Job: close the top of a robot's base over its linear stage, while the deck above slides to and fro. 20 a year.

Heights count from the base plate; x from the middle line, y to the rear.

- The opening spans x ±93, y 110 to 159. A ledge along its sides and rear lies at 37.48 mm. On the left it is broken from y = 122 to 144 for the stage's motor; on the right it begins at y = 122.
- The stage's carriage passes below, its top at 36.9 mm. The deck passes above, its underside at 39.9 mm and its rear edge at y = 159.
- Two deck runners come down through the cover at y = 120.5 and 145.5. Each is 6 mm wide and 31 mm long with round ends, centred on x = 9.5, and moves 51 mm each way.
- No gap may admit an 8 mm finger.
- Two lugs on the housing take 2.9 mm tapping screws at x = -70 and 60, y = 163.
- The cover must come off for service.

Only 3 mm lies between the carriage and the deck, and the cover has to run clear of both. Aluminium sheet of 1.52 mm on the ledge leaves 0.58 mm below and 0.9 mm above. Laser cutting makes the outline, slots and screw holes in one go, with no tool to pay for.

Each runner gets a slot 6.8 mm wide: 0.4 mm of play on each side, and still too narrow for the finger. The slots are 133.8 mm long, which covers the runner's own 31 mm and 51 mm of movement each way, with 0.4 mm left at each end.

Screw heads on the main area would foul the deck. Two ears, 10 mm wide, therefore reach out behind it to y = 168, and the screws sit there at y = 163. A 5.5 mm head ends 1.25 mm behind the deck's edge.

These two screws alone don't free the cover: the runners stand in its closed slots, and the deck leaves it only 0.9 mm to rise. For service the deck must be unscrewed and lifted off first.

CAD program (CadQuery, mm):

```python
"""Stage cover. Shuts the box over the X stage; its screws stand behind the deck's path.
z counts from its underside, which lies 37.48 above the base plate."""

import cadquery as cq

CLEAR = {2: 2.4, 2.5: 2.9, 3: 3.4, 4: 4.5}  # ISO 273
OVERTRAVEL = 1
LONG_TRAVEL = 100
TABLE_HOLE = 12.5
BASE_HALF = 93
BOX_Y = (11, 159)
X_STAGE = (9.5, 133)
RUNNER_SLOT = 6.8
COVER_Y, COVER_T, COVER_EAR, COVER_SCREWS = 110, 1.52, 10, [(x, BOX_Y[1] + 4) for x in (-70, 60)]  # over the X stage


def corners(along, across, centre=(0, 0)):
    return [(centre[0] + i * along / 2, centre[1] + j * across / 2) for i in (-1, 1) for j in (-1, 1)]


def both(half):
    return -half, half


def rounded(xs, ys, z, radius):
    """A rectangle with round corners, at height z."""
    outline = cq.Sketch().rect(xs[1] - xs[0], ys[1] - ys[0]).vertices().fillet(radius)
    return cq.Workplane("XY", origin=(sum(xs) / 2, sum(ys) / 2, z)).placeSketch(outline)


DECK_STAGE_HOLES = corners(2 * TABLE_HOLE, 2 * TABLE_HOLE, X_STAGE)


def runner_slots(holes, z):
    """The slots that the deck's runners pass through, one for each row of these holes."""
    xs, ys = (sorted(set(values)) for values in zip(*holes))
    length = xs[1] - xs[0] + LONG_TRAVEL + 2 * OVERTRAVEL + RUNNER_SLOT
    return (
        cq.Workplane("XY", origin=(0, 0, z))
        .pushPoints([(sum(xs) / 2, y) for y in ys])
        .slot2D(length, RUNNER_SLOT)
    )


cover = rounded(both(BASE_HALF), (COVER_Y + 0.2, BOX_Y[1]), 0, 2).extrude(COVER_T)
for x, y in COVER_SCREWS:
    ear = rounded((x - COVER_EAR / 2, x + COVER_EAR / 2), (y - COVER_EAR, y + COVER_EAR / 2), 0, 1)
    cover = cover.union(ear.extrude(COVER_T))
cover = cover.faces(">Z").workplane(origin=(0, 0, COVER_T)).pushPoints(COVER_SCREWS).hole(CLEAR[3])
cover = cover.cut(runner_slots(DECK_STAGE_HOLES, 0).extrude(COVER_T))

result = cover
```
